Twenty a year of a ring that closes the underside of a drone's round hull and frames its battery opening. Datum: body axis and the hull's lower rim, heights negative downward, 0° at the nose, mm.

Above: the rim is flat from radius 90.5 to 97, with M3 threads in 11 mm bosses on radius 90 every 30°. A peg 1.8 × 5 × 5 long points down at 105°, its inner face at radius 90.5. A 3 mm foam gasket between is to be squeezed to 2.

Below: a hatch of radius 82 closes at −12. It is held by M3 screws on radius 74 at 35°, 142°, 218° and 325°, and sealed by soft foam, 4 squeezed to 2.5. A battery 140 (fore and aft) × 62 with 6 mm corners passes straight up through the opening. Antenna plates hang through it within radius 66.

The hatch with what it carries weighs 0.5 kg; hard landings reach 10 g, so 50 N. The ring meets rain, dust and −30 °C.

The battery sets the opening: its corners reach √(64² + 25²) + 6 = 74.7 mm, so the mouth has a radius of 76. Everything else but the ears of the hatch's screws fits between that and the hull's edge at 97.

I sinter the ring in PA12, as it has recesses on both faces and only 20 are needed. Outside it is a short cone with a 1.8 mm skin. A sill 4.5 mm thick stiffens the mouth, because the hatch's four screws are up to 107° apart and its foam pushes between them.

Both gaskets have a recess with hard stops round the screws: 2 mm deep above, 2.5 below. The squeeze then doesn't depend on how hard someone tightens. The hatch's inserts sit in ears 12.5 mm across, which reach into the mouth beside the pack's path, not in it. The twelve hull screws are sunk in 6.2 mm wells with 3.6 mm clearance holes, and a notch for the peg lets the ring fit one way only.

The model, in CadQuery:

```python
"""Belly."""

import math
import cadquery as cq

WALL = 1.8
FIT = 0.3  # play beside a printed face
INSERT_3 = 4
INSERT_DEPTH = 6.5
HULL_R = 97
FLANGE_R = 90.5
COVER_SCREW_R = 90
COVER_SCREWS = 12
BOSS_D = 11
KEY_ANGLE, KEY = 105, (1.8, 5, 5)  # the peg on the hull's rim, which lets the ring sit one way only
GASKET_GAP = 2
COVER_LIP = 1.2
COVER_STOP_D = 6.4
COVER_RIM = 4
COVER_FLAT_R = 56
BELLY_H = 30.5
COVER_SEAT, COVER_SINK_D = 4.5, 6.2
COVER_HOLE = 3.6  # ISO 273 coarse, for the wide screw circle of a printed ring
HATCH_DROP = 12
HATCH_R = 82
HATCH_MOUTH_R = 76
HATCH_SILL = 4.5
HATCH_GASKET_GAP = 2.5
HATCH_SCREW_R, HATCH_SCREW_ANGLES = 74, (35, 142, 218, 325)  # uneven, so that it closes one way only
HATCH_EAR_D = 12.5
HATCH_STOP_D = 7.6


def level(z):
    return cq.Workplane("XY", origin=(0, 0, z))


def polar(r, angle):
    return (r * math.cos(math.radians(angle)), r * math.sin(math.radians(angle)))


def rounds(z, points, d, depth):
    """Round bosses or holes, from a level along z."""
    return level(z).pushPoints(points).circle(d / 2).extrude(depth)


def turned(profile):
    """A profile of (radius, z), revolved about z."""
    return cq.Workplane("XZ").polyline(profile).close().revolve(360, (0, 0), (0, 1))


COVER_SCREW_SPOTS = [polar(COVER_SCREW_R, 360 / COVER_SCREWS * k) for k in range(COVER_SCREWS)]
HATCH_SCREW_SPOTS = [polar(HATCH_SCREW_R, a) for a in HATCH_SCREW_ANGLES]


def cover_key(play):
    """The outline of the peg on the hull's rim; with play, of its notch in the ring."""
    return (
        cq.Workplane("XY")
        .transformed(rotate=(0, 0, KEY_ANGLE))
        .center(FLANGE_R + KEY[0] / 2, 0)
        .rect(KEY[0] + 2 * play, KEY[1] + 2 * play)
    )


def cover_skin(height, way):
    """The flat-ended cone of the outside, from the joint with the hull; way -1 builds it downward."""
    return turned([(0, 0), (HULL_R, 0), (HULL_R, way * COVER_RIM), (COVER_FLAT_R, way * height), (0, way * height)])


def cover_room(height, way):
    """Its inside, with the gasket's recess, the screw bosses and their stops left standing."""
    slope = (height - COVER_RIM) / (HULL_R - COVER_FLAT_R)
    drop = WALL * math.hypot(1, slope)
    eaves = COVER_RIM + (HULL_R - FLANGE_R) * slope - drop
    return (
        turned([(0, way * GASKET_GAP), (FLANGE_R, way * GASKET_GAP), (FLANGE_R, way * eaves),
                (COVER_FLAT_R - (drop - WALL) / slope, way * (height - WALL)), (0, way * (height - WALL))])
        .cut(rounds(0, COVER_SCREW_SPOTS, BOSS_D, way * height))
        .union(level(0).circle(HULL_R - COVER_LIP).extrude(way * GASKET_GAP))
        .cut(rounds(0, COVER_SCREW_SPOTS, COVER_STOP_D, way * GASKET_GAP))
        .union(cover_key(FIT).extrude(way * (KEY[2] + FIT)))
    )


belly = cover_skin(BELLY_H, -1).cut(cover_room(BELLY_H, -1))

# the hatch's mouth: sill, ears, and the gasket's recess with its stops
mouth = -HATCH_DROP
belly = belly.cut(level(mouth).rect(3 * HULL_R, 3 * HULL_R).extrude(-BELLY_H))
sill = (
    level(mouth)
    .circle(HATCH_R + 1.8)
    .circle(HATCH_MOUTH_R)
    .extrude(HATCH_GASKET_GAP + HATCH_SILL)
    .union(rounds(mouth, HATCH_SCREW_SPOTS, HATCH_EAR_D, HATCH_GASKET_GAP + HATCH_SILL))
)
recess = (
    level(mouth)
    .circle(HATCH_R - COVER_LIP)
    .extrude(HATCH_GASKET_GAP)
    .cut(rounds(mouth, HATCH_SCREW_SPOTS, HATCH_STOP_D, HATCH_GASKET_GAP))
)
belly = (
    belly.union(sill)
    .union(rounds(mouth, HATCH_SCREW_SPOTS, 8, INSERT_DEPTH + 1.5))
    .cut(recess)
    .cut(rounds(mouth, HATCH_SCREW_SPOTS, INSERT_3, INSERT_DEPTH))
    .cut(rounds(0, COVER_SCREW_SPOTS, COVER_HOLE, -COVER_SEAT))
    .cut(rounds(-COVER_SEAT, COVER_SCREW_SPOTS, COVER_SINK_D, -10))
)

result = belly
```
